A robot arm's fork holds a joint module from both sides. One side is driven; yours is the other, where the fork's cheek must ride on a small ball bearing in the module's end. Per year: 800.

Measure from the module's end face, z outward. The bearing is 30 × 37 × 4 mm and lies flush, z = −4 to 0. The cheek has a 52 mm bore, with its outer land at z = 6 in a recess 70 mm across. Six M3 threads on a 60 mm circle are in that land. A cover lies on top from z = 9, held by magnets on the screws' heads.

At worst the bearing takes 750 N sideways. It must take nothing lengthwise, because the driven side already locates the joint, and the casting's width varies by a tenth or two.

The part links a bearing's bore to a cheek's bore, so concentricity matters most. Turning makes both diameters in one clamping.

A 30 mm journal slides in the bearing. The bearing's bore measures 29.99 to 30.00 mm, so a journal of plain 30.00 could be up to 0.01 mm too tight and would load the bearing lengthwise. The journal is therefore turned to 30 f6, 29.967 to 29.980 mm, which leaves 0.01 to 0.033 mm of play; the model has it at 29.974. The next step, a 32 mm collar, stops 0.3 mm short of the inner ring, so the cheek can sit slightly in or out without loading the bearing lengthwise. A 52 mm body fills the cheek's bore and passes the 750 N on, so the screws only clamp.

The 69 mm flange is 3 mm thick and ends at z = 9, under the cover. Six countersunk M3 screws lie just below its face, where the magnets reach them. A 26 mm bore leaves 2 mm of wall under the bearing; 7075-T6 suits so thin a journal. It is tumbled and left bare.

The model, in build123d:

```python
"""Idler hub. Carries the other cheek on the module's idler bearing."""

import math
from dataclasses import dataclass
from build123d import *

CLEAR = {2: 2.4, 2.5: 2.9, 3: 3.4, 4: 4.5, 5: 5.5, 6: 6.6, 8: 9}
SLIP = 0.04
RING_PRESS = 0.01  # ball bearings' seats are M7
IDLER_FLOAT = 0.3  # the crossed roller bearing locates a joint, and its idler bearing slides on the hub
IDLER_SLIP = 0.026  # on the diameter: the hub's journal is f6, drawn at the middle of its tolerance
LEAD = 0.5  # lead-in chamfer of seats and pilots
SINK = 0.2  # countersunk heads lie this far under the face
CHEEK_WEB = 6
CHEEK_PLATE = 9
CHEEK_BORE = 52
CHEEK_RECESS = 70
CHEEK_PCD = 60


@dataclass(frozen=True)
class Drive:
    """A hollow joint module. z = 0 is the output face, and z runs to the rear"""
    name: str
    case: float
    length: float
    flange: float
    seat_at: float  # the flange's back
    mount: tuple  # circle, thread, count
    roller: tuple  # crossed roller bearing: bore, outside, width
    retainer_t: float
    clamp: tuple  # the retainer's screws: circle, thread, count, length
    output: tuple  # circle, thread, count
    pilot: float
    carrier_m: float
    dowel: float
    gears: tuple  # the reducer's length, and its output ring's plate
    teeth: tuple  # module; sun; planet at the fixed ring, and at the output ring
    planets: int
    pin: tuple  # three of these key the fixed ring and the brake: size, length
    brake: tuple  # thickness of the magnet with its armature, of the disc, and of the end plate
    seals: tuple  # on the rotor's shaft, behind the gears and before them: bore, outside, width
    motor: tuple  # outside, stack, over the windings, stator bore, air gap, rotor bore, bare rim
    slots: int
    poles: int
    ball: tuple  # rotor bearings
    tube: tuple
    sleeve: tuple  # the cable's sleeve: bore, and where it starts
    cores: tuple  # the trunk's: diameter, and how many lie side by side in each of two layers
    socket: tuple  # the mouth of the board's inner socket
    idler: tuple
    board: tuple  # diameter, thickness, screw circle, thread, room above
    cap: tuple  # the end cap's rim, width and depth; its lugs' height, thickness and width; its window's width
    notch: float  # lets the trunk's plug in
    stop: tuple  # end stop: the pin's size and length, its radius, its angles
    wrist: bool  # the wrist's drives have a smaller board and trunk
    rated: float
    peak: float
    speed: float

    nose = 1  # the output stands proud of the housing
    clamp_gap = 0.2  # under the retainer, so that its screws bear on the narrowest roller bearing too
    shoulder = (3, 2)  # behind the roller bearing's outer ring: height, thickness
    ring_rim = 2.2  # whole metal between the fixed ring's teeth and its pins' holes
    shield_t = 1.5  # the front shield's web
    shield_m = 2  # the rear shield's screws
    lip = 1  # behind a ball bearing's outer ring
    seal_lip = 0.5  # that a shaft seal is pressed against
    wave_t = 0.8  # working height of the washer that preloads the rotor's bearings
    play = 0.4  # between what turns and what stands
    magnet_gap = 0.75  # between the encoders' two rings
    pad_t = 0.5
    pilot_deep = 2
    lid_t = 2
    bell = 1.8  # the bore's mouth, where the trunk bends
    flange_at = property(lambda d: d.nose + d.mount[1] + 0.2)  # the mounting screws' heads lie in the retainer
    flange_t = property(lambda d: d.seat_at - d.flange_at)
    roller_at = property(lambda d: d.nose + d.retainer_t)
    gear_at = property(lambda d: d.roller_at + d.roller[2])
    shield_at = property(lambda d: d.gear_at + d.gears[0])
    plate_end = property(lambda d: d.gear_at + d.gears[1])
    row = property(lambda d: (d.shield_at - d.plate_end - 2.8) / 2)  # the planets' face width at each ring
    rows_at = property(lambda d: (d.plate_end + 1.3, d.plate_end + 1.7 + d.row))
    rings = property(lambda d: (d.teeth[1] + 2 * d.teeth[2], sum(d.teeth[1:])))  # teeth of the fixed ring, and of the output ring
    carrier_ratio = property(lambda d: 1 + d.rings[0] / d.teeth[1])
    ratio = property(lambda d: d.carrier_ratio / (1 - d.rings[0] * d.teeth[3] / (d.rings[1] * d.teeth[2])))
    ring_d = property(lambda d: d.roller[1] - 2)
    ring_at = property(lambda d: d.rows_at[1] - 0.1)
    skirt_bore = property(lambda d: d.teeth[0] * (d.rings[0] + 2.5) + 0.6)  # just outside the teeth's roots
    skirt_end = property(lambda d: d.shield_at + d.ring_rim + 1.5 * d.pin[0])
    shield_tap = property(lambda d: 1.5 * d.shield_m + 1)
    shield_d = property(lambda d: d.rear_d - 2 * SLIP)
    ball_seat = property(lambda d: d.ball[1] - RING_PRESS)
    ball_hub = property(lambda d: d.ball[1] + 4)
    hub_d = property(lambda d: d.roller[0] + 4)
    seal = property(lambda d: (d.hub_d, d.hub_d + 6, d.retainer_t - 1.5))  # on the output
    wave_at = property(lambda d: d.shield_at + d.seal_lip + d.seals[0][2])
    front_ball_at = property(lambda d: d.wave_at + d.wave_t)
    brake_at = property(lambda d: d.shield_at + d.shield_t)
    disc_at = property(lambda d: d.brake_at + d.brake[0])
    disc_d = property(lambda d: d.motor[3] - 1.4)
    disc_seat = property(lambda d: (d.ball[0] + 6, d.ball[0] + 3))  # on the shaft: diameter, and across its two flats
    collar_d = property(lambda d: d.motor[5] + 2)  # the rotor's stop
    rotor_at = property(lambda d: d.brake_at + sum(d.brake) + d.play)
    stack_at = property(lambda d: d.rotor_at + 2)
    rotor_end = property(lambda d: d.stack_at + d.motor[1] + 2)
    coil_at = property(lambda d: d.stack_at - (d.motor[2] - d.motor[1]) / 2)
    rear_at = property(lambda d: d.coil_at + d.motor[2] + 1)
    rear_d = property(lambda d: d.motor[0] + 1)
    board_top = property(lambda d: d.length - d.lid_t - d.board[4])
    board_at = property(lambda d: d.board_top - d.board[1])
    rear_end = property(lambda d: d.board_at - d.pad_t)
    magnet_end = property(lambda d: d.rear_end - 1)
    magnet_at = property(lambda d: d.magnet_end - 4)
    magnet_d = property(lambda d: d.ball[1] + 2)
    output_magnet_d = property(lambda d: 11.4 if d.wrist else 15)  # its rim runs under its sensor
    recess_d = property(lambda d: d.magnet_d + (3 if d.wrist else 6))  # in the rear shield, round the magnet rings
    rear_ball_at = property(lambda d: d.magnet_at - d.ball[2])
    cap_d = property(lambda d: d.rear_d + 2 * d.cap[0])
    boss_d = property(lambda d: 2 * d.board[3] + 0.5)  # under the board's screws
    board_bore = property(lambda d: d.tube[1] + 1)
    plug = property(lambda d: (0, d.board[0] / 2 - 4.5, d.board_top + (1.5 if d.wrist else 2.1)))  # where the trunk cable leaves its plug
    sun_seat = property(lambda d: d.ball[0] - 1)
    lead_r = property(lambda d: min(d.motor[0] / 2 - 5, d.board[0] / 2 - 3.5))  # where the motor's leads pass the rear shield
    lead_d = property(lambda d: 3.3 if d.wrist else 4.6)
    lead_slot = property(lambda d: 12 if d.wrist else 17)
    motor_plug = property(lambda d: (0, -12.3 if d.wrist else -21, d.board_top + 1))
    carrier_sunk = property(lambda d: max(d.carrier_m + 0.8, 4))
    phase = property(lambda d: 0 if d.output[2] == 6 else 45)
    half = property(lambda d: d.length / 2)


LARGE = Drive("Large", case=76, length=90, flange=94, seat_at=9.5, mount=(84, 4, 6), roller=(50, 66, 8), retainer_t=5, clamp=(80, 3, 12, 8), output=(40, 5, 6), pilot=24, carrier_m=4, dowel=4,
              gears=(18, 6), teeth=(0.8, 26, 22, 20), planets=4, pin=(3, 10), brake=(10.8, 1.7, 1.5), seals=((15, 21, 3), (13, 19, 3)),
              motor=(70, 18, 28, 51, 0.6, 40, 2), slots=18, poles=20, ball=(15, 24, 5), tube=(10, 8), sleeve=(6, 3.8), cores=(1.3, 3), socket=(-10.5, 5.8), idler=(30, 37, 4),
              board=(57, 1.6, 49, 2.5, 7.4), cap=(1, 2, 6.5, 4.5, 6, 18), notch=18, stop=(), wrist=False, rated=60, peak=100, speed=250)
UP, DOWN = (Align.CENTER, Align.CENTER, Align.MIN), (Align.CENTER, Align.CENTER, Align.MAX)
Z = Vector(0, 0, 1)
CUT = Mode.SUBTRACT


def sin(degrees):
    return math.sin(math.radians(degrees))


def cos(degrees):
    return math.cos(math.radians(degrees))


def frame(point, z, y=None):
    """A place whose z axis points along z. For a hole or a screw, z points out of the material."""
    return Plane(point, x_dir=None if y is None else Vector(y).cross(Vector(z)), z_dir=z).location


def bolt_circle(pcd, count, z=0, out=1, phase=0):
    return [frame((pcd / 2 * cos(phase + 360 * k / count), pcd / 2 * sin(phase + 360 * k / count), z), Z * out) for k in range(count)]


def deeper(frames, depth):
    return [f * Pos(0, 0, -depth) for f in frames]


def chamfered(points):
    """An outline of (r, z); a third number chamfers that corner."""
    out = []
    for before, here, after in zip(points[-1:] + points[:-1], points, points[1:] + points[:1]):
        corner = Vector(*here[:2])
        out += [corner + (Vector(*p[:2]) - corner).normalized() * here[2] for p in (before, after)] if len(here) > 2 else [corner]
    return [(p.X, p.Y) for p in out]


def face_of(points, plane=Plane.XY):
    return plane * Face(Wire.make_polygon([(u, v, 0) for u, v in points]))


def turn(profile, mode=Mode.ADD):
    revolve(face_of(chamfered(profile), Plane.XZ), Axis.Z, mode=mode)


def boss(frames, d, height, mode=Mode.ADD):
    with Locations(*frames):
        Cylinder(d / 2, height, align=UP, mode=mode)


def hole(frames, d, depth, above=0):
    boss(deeper(frames, depth), d, depth + above, CUT)


def cone(frames, top, low, depth):
    with Locations(*frames):
        Cone(low / 2, top / 2, depth, align=DOWN, mode=CUT)


def countersunk(frames, m, depth, above=0):
    top = 2.24 * m + 2 * SINK
    hole(frames, CLEAR[m], depth)
    cone(frames, top, CLEAR[m], (top - CLEAR[m]) / 2)
    if above:
        boss(frames, top, above, CUT)


def cheek_screws(z):
    return bolt_circle(CHEEK_PCD, 6, z)


def plate_rim(z):
    return [((CHEEK_BORE - SLIP) / 2, z, LEAD), ((CHEEK_BORE - SLIP) / 2, CHEEK_WEB), (CHEEK_RECESS / 2 - 0.5, CHEEK_WEB), (CHEEK_RECESS / 2 - 0.5, CHEEK_PLATE, 0.3)]


def idler_profile():
    bore, width = LARGE.idler[0] / 2, LARGE.idler[2]
    journal = bore - IDLER_SLIP / 2
    return [(bore - 2, -width, LEAD), (journal, -width, 0.3), (journal, IDLER_FLOAT), (bore + 1, IDLER_FLOAT), (bore + 1, 0.7), *plate_rim(0.7), (bore - 2, CHEEK_PLATE, LEAD)]


with BuildPart() as hub:
    turn(idler_profile())
    countersunk(cheek_screws(CHEEK_PLATE), 3, CHEEK_PLATE - CHEEK_WEB)

result = hub.part
```
